The feed inlet of a power supply stands out of its end panel, where it can be knocked when the unit is carried. It needs a guard over its top and its +x side. In mm: x from the case's middle, z from its underside, y outward from the panel.

- Inlet: x 16.5-34.5, z 16-29, 15 deep, with a flange up to z 33.5 for its first 8.5 of depth. It may be seated up to 1 off the panel.
- The inlet's boss passes into the panel: a rounded triangle of radius 2.75 about poles at x/z 28.7/20.3, 25.5/24.7 and 22.3/20.3.
- Two 2.9 screws from inside the panel hold the inlet at x/z 21/30 and 30/30.
- A thumb works a release at z 3-12.6, near x 37, just below.
- Limits: x 41, z 40, y 29.5. The cord's plug enters along y, and is unlatched by hand at the top of the inlet's last 3.5 of depth.
- Add no fasteners. 20,000 yearly.

No extra fastener is allowed, so the guard has a back plate that the inlet's own screws clamp against the panel. Its 1 mm thickness is the full offset that the inlet may have. The plate repeats the boss's triangle with 0.15 mm to spare, and has two 3.4 mm holes for the screws.

It is galvanised steel from a progressive die, with two flanges folded the same way. The roof lies 1 mm above the inlet's flange, the side wing 5 mm beside it. Both reach out 10 mm and cover the flange's full depth, while the inlet's last 6 mm stay open, so that a hand can reach the plug's latch.

The wing's lower edge climbs from z 15.5 at the panel to z 22 at its tip, which gives the thumb more room at the release. Roof and wing are separate folds with a relief at their common corner. The roof closes to within 0.3 mm of the wing.

The part in CadQuery (millimetres):

```python
"""Terminal hood."""

import cadquery as cq

T, BEND_R = 1, 0.8
BEND = T + BEND_R
TAB_GAP = 0.3
M3_CLEAR = 3.4
INLET, POLES = (25.5, 22.5), [(3.2, -2.2), (0, 2.2), (-3.2, -2.2)]  # return, earth, -48 V; the cord leaves straight to the rear
INLET_SCREWS = [(INLET[0] + i * 4.5, 30) for i in (-1, 1)]
WINDOW_R = 2.9
HOOD_X, HOOD_Z, HOOD_DEEP, HOOD_WING_Z = (16, 40.5), (15.5, 35.5), 10, 22  # a guard for the inlet
HOOD_RELIEF, ROOF_END = BEND + T / 2, HOOD_X[1] - T - TAB_GAP
WING_OUTLINE = [(0, HOOD_Z[0]), (BEND + 1, HOOD_Z[0]), (HOOD_DEEP, HOOD_WING_Z), (HOOD_DEEP, HOOD_Z[1]), (HOOD_RELIEF, HOOD_Z[1]),
                (HOOD_RELIEF, HOOD_Z[1] - HOOD_RELIEF), (0, HOOD_Z[1] - HOOD_RELIEF)]

x0, x1 = HOOD_X
z0, z1 = HOOD_Z

wing = (
    cq.Workplane("XY", origin=(0, 0, z0))
    .moveTo(x0, 0)
    .lineTo(x1 - BEND, 0)
    .tangentArcPoint((x1, BEND), relative=False)
    .lineTo(x1, HOOD_DEEP)
    .lineTo(x1 - T, HOOD_DEEP)
    .lineTo(x1 - T, BEND)
    .tangentArcPoint((x1 - BEND, T), relative=False)
    .lineTo(x0, T)
    .close()
    .extrude(z1 - z0)
    .intersect(cq.Workplane("YZ").polyline(WING_OUTLINE).close().extrude(x1))
)

top = (
    cq.Workplane("YZ", origin=(x0, 0, 0))
    .moveTo(0, z0)
    .lineTo(0, z1 - BEND)
    .tangentArcPoint((BEND, z1), relative=False)
    .lineTo(HOOD_DEEP, z1)
    .lineTo(HOOD_DEEP, z1 - T)
    .lineTo(BEND, z1 - T)
    .tangentArcPoint((T, z1 - BEND), relative=False)
    .lineTo(T, z0)
    .close()
    .extrude(x1 - HOOD_RELIEF - x0)
)

# the roof closes up to the wing
roof = (
    cq.Workplane("XY")
    .box(ROOF_END - x0, HOOD_DEEP - HOOD_RELIEF, T, centered=False)
    .translate((x0, HOOD_RELIEF, z1 - T))
)

# The hole for the inlet's boss: a rounded triangle round the three poles.
window = (
    cq.Workplane("XZ", origin=(INLET[0], T, INLET[1]))
    .polyline(POLES)
    .close()
    .offset2D(WINDOW_R)
    .extrude(T)
)
screws = (
    cq.Workplane("XZ", origin=(0, T, 0))
    .pushPoints(INLET_SCREWS)
    .circle(M3_CLEAR / 2)
    .extrude(T)
)

result = wing.union(top).union(roof).cut(window).cut(screws)
```
